Design the gripping pad for a clamp that lifts kerbs and slabs by friction alone. It must not mark the stone.

Datum: middle of the pad's lower edge, on its rear face; y up, z toward the stone.

- A flat steel plate, 105 mm wide from y = 5 to 96, is bonded to the rear face. Its upper corners are cut at 7 mm, and a notch for the spring, 24 mm wide and open at the top, runs down to y = 82.
- A steel shelf runs the full width under the plate and juts forward to z = 8, from y = 0 to 5. The pad sits on it.
- A 16 mm spring on the centreline leans up to 5 mm into the rear face, within the top 6 mm.
- Squeeze 3.3 to 5.15 kN, drag 1.375 kN.
- Concrete and granite, dry but gritty; stored outdoors.
- 4,000 a year.

Natural rubber grips dry stone well and resists tearing on rough faces. At the least squeeze the drag needs a friction of 1.375 / 3.3 = 0.42. Dry, clean stone gives more, but loose grit can take it below that, so the faces must be brushed before each lift. The compound is red, with no carbon black to mark the stone. It needs a non-staining antiozonant, since natural rubber cracks outdoors without one and the common kinds stain. The pad is compression moulded, 105 x 96 mm with a 12 mm body, which leaves 4 mm of rubber in front of the steel shelf before the studs begin.

The face carries 198 diamond studs, 2.5 mm high, in staggered rows. They measure 9 mm across corners at the foot and 3 mm at the top. The small tops press hard, up to about 5.8 MPa before they flatten, and the valleys give grit somewhere to go. The sloping sides release from the mould, which parts at the foot of the studs.

At the rear, a 5 x 8 mm rebate sits on the shelf, so drag does not rest on the bond alone. A pocket 24 mm wide, 9 mm high and 6 mm deep at the top clears the leaning spring. The upper corners follow the plate, and no stud stands on them.

CAD program (FreeCAD, mm):

```python
"""Pad."""

import FreeCAD as App
import Part
from FreeCAD import Vector

BACKING_T = 6
NOTCH_W = 24
POCKET_H = 9
POCKET_DEPTH = 6
LEDGE_W, LEDGE_T = 14, 5
PAD_L, PAD_H, PAD_T, PAD_CLIP = 105, 96, 12, 7
STUD_COLUMNS, STUD_ROWS = 11, 10
STUD_BASE, STUD_TOP, STUD_H = 9, 3, 2.5  # diamonds, across their corners


def diamond(across, z):
    r = across / 2
    return Part.makePolygon([Vector(r, 0, z), Vector(0, r, z), Vector(-r, 0, z), Vector(0, -r, z), Vector(r, 0, z)])


stud = Part.makeLoft([diamond(STUD_BASE, 0), diamond(STUD_TOP, STUD_H)], True)
grid = [
    ((i - (STUD_COLUMNS - fewer - 1) / 2) * PAD_L / STUD_COLUMNS, (j - (STUD_ROWS - fewer - 1) / 2) * PAD_H / STUD_ROWS)
    for fewer in (0, 1)
    for i in range(STUD_COLUMNS - fewer)
    for j in range(STUD_ROWS - fewer)
]
points = [(x, y) for x, y in grid if abs(x) + y + STUD_BASE / 2 < (PAD_L + PAD_H) / 2 - PAD_CLIP]  # none on the clipped corners
studs = [stud.translated(Vector(x, PAD_H / 2 + y, PAD_T)) for x, y in points]

notch = Part.makeBox(NOTCH_W, POCKET_H, POCKET_DEPTH, Vector(-NOTCH_W / 2, PAD_H - POCKET_H, 0))
rebate = Part.makeBox(PAD_L, LEDGE_T, LEDGE_W - BACKING_T, Vector(-PAD_L / 2, 0, 0))  # rebate for the ledge
outline = Part.makePolygon([
    Vector(-PAD_L / 2, 0, 0),
    Vector(PAD_L / 2, 0, 0),
    Vector(PAD_L / 2, PAD_H - PAD_CLIP, 0),
    Vector(PAD_L / 2 - PAD_CLIP, PAD_H, 0),
    Vector(-PAD_L / 2 + PAD_CLIP, PAD_H, 0),
    Vector(-PAD_L / 2, PAD_H - PAD_CLIP, 0),
    Vector(-PAD_L / 2, 0, 0),
])
pad = Part.Face(outline).extrude(Vector(0, 0, PAD_T))
pad = pad.cut(notch).cut(rebate).fuse(studs)

result = pad
Part.show(result)
```
